- Middle gear of three in a row, which carry the tool drive along a robot's wrist.
- Neighbours: two gears of 23 teeth, module 2, 20°, 12 mm wide, in the same plane. Their axes are 92 mm apart, with this one halfway between them.
- It turns on a fixed pin through one sealed ball bearing, 12 x 28 x 8 mm, which begins level with the gears' inner faces.
- Load: 11.7 N m peak passes through, at up to 4,500 rpm and in both directions.
- Closed room filled with grease.
- Flanks can't be finished after hardening.
- We need 800 a year.

Halfway between the axes means 46 mm to each, so this gear has 23 teeth as well, and the train keeps its 1:1 ratio. It is 50 mm across and 12 mm wide.

An idler is loaded twice in each turn, on opposite flanks. Each mesh carries 11.7/0.023 = 509 N, about 64 MPa at the root, which case-hardened 16MnCr5 bears in both directions. The two forces add up on the bearing to about 1,020 N.

The bearing sits inside the gear, in a ground seat 0.015 mm under its 28 mm, so the outer ring can't creep. That leaves 6.5 mm of steel below the teeth. The seat is 8 mm deep; for the other 4 mm the bore narrows to 24 mm and gives the ring a shoulder.

It is turned, hobbed and hardened, and the seat is ground last.

The model, in CadQuery:

```python
"""Idler. z runs outward along its axis; the gears' inner faces lie at z = 65."""

import math
import cadquery as cq

LEAD = 0.5  # lead-in chamfer
N7 = 0.015


def polar(radius, angle):
    return radius * math.cos(math.radians(angle)), radius * math.sin(math.radians(angle))


MODULE, PRESSURE_ANGLE, BACKLASH = 2, 20, 0.04  # each tooth is thinned by the last


def involute(base, radius):
    angle = math.acos(min(base / radius, 1))
    return math.tan(angle) - angle


def spur_gear(teeth, z0, z1):
    """Involute teeth, the first on +x."""
    pitch = MODULE * teeth / 2
    base, root, tip = pitch * math.cos(math.radians(PRESSURE_ANGLE)), pitch - 1.25 * MODULE, pitch + MODULE
    half, foot = (math.pi * MODULE / 2 - BACKLASH) / (2 * pitch) + involute(base, pitch), max(base, root)
    flank = [(r, math.degrees(half - involute(base, r))) for r in (foot + (tip - foot) * (k / 4) ** 1.4 for k in range(5))]
    wide, land = flank[0][1], flank[-1][1]
    outline = cq.Workplane("XY", origin=(0, 0, z0)).moveTo(*polar(foot, -wide))
    for k in range(teeth):
        here, on = 360 * k / teeth, 360 * (k + 1) / teeth
        outline = (
            outline.spline([polar(r, here - a) for r, a in flank[1:]], includeCurrent=True)
            .threePointArc(polar(tip, here), polar(tip, here + land))
            .spline([polar(r, here + a) for r, a in flank[-2::-1]], includeCurrent=True)
        )
        if foot > root:
            outline = outline.lineTo(*polar(root, here + wide))
        outline = outline.threePointArc(polar(root, (here + on) / 2), polar(root, on - wide))
        if foot > root:
            outline = outline.lineTo(*polar(foot, on - wide))
    return outline.close().extrude(z1 - z0)


B6001_ACROSS, B6001_WIDTH = 28, 8

CARTRIDGE_END = 64

TRAIN_TEETH, TRAIN_WIDTH = 23, 12  # three equal spur gears
TRAIN_Y = CARTRIDGE_END + 1
TRAIN_RIM = (TRAIN_Y, TRAIN_Y + TRAIN_WIDTH)

seat = (B6001_ACROSS - N7) / 2
shoulder = 24 / 2
floor = TRAIN_Y + B6001_WIDTH

bore = (
    cq.Workplane("XZ")
    .polyline([
        (0, TRAIN_RIM[0]),
        (seat + LEAD, TRAIN_RIM[0]),
        (seat, TRAIN_RIM[0] + LEAD),
        (seat, floor),
        (shoulder + LEAD, floor),
        (shoulder, floor + LEAD),
        (shoulder, TRAIN_RIM[1] - LEAD),
        (shoulder + LEAD, TRAIN_RIM[1]),
        (0, TRAIN_RIM[1]),
    ])
    .close()
    .revolve(360, (0, 0, 0), (0, 1, 0))
)

result = spur_gear(TRAIN_TEETH, *TRAIN_RIM).cut(bore)
```
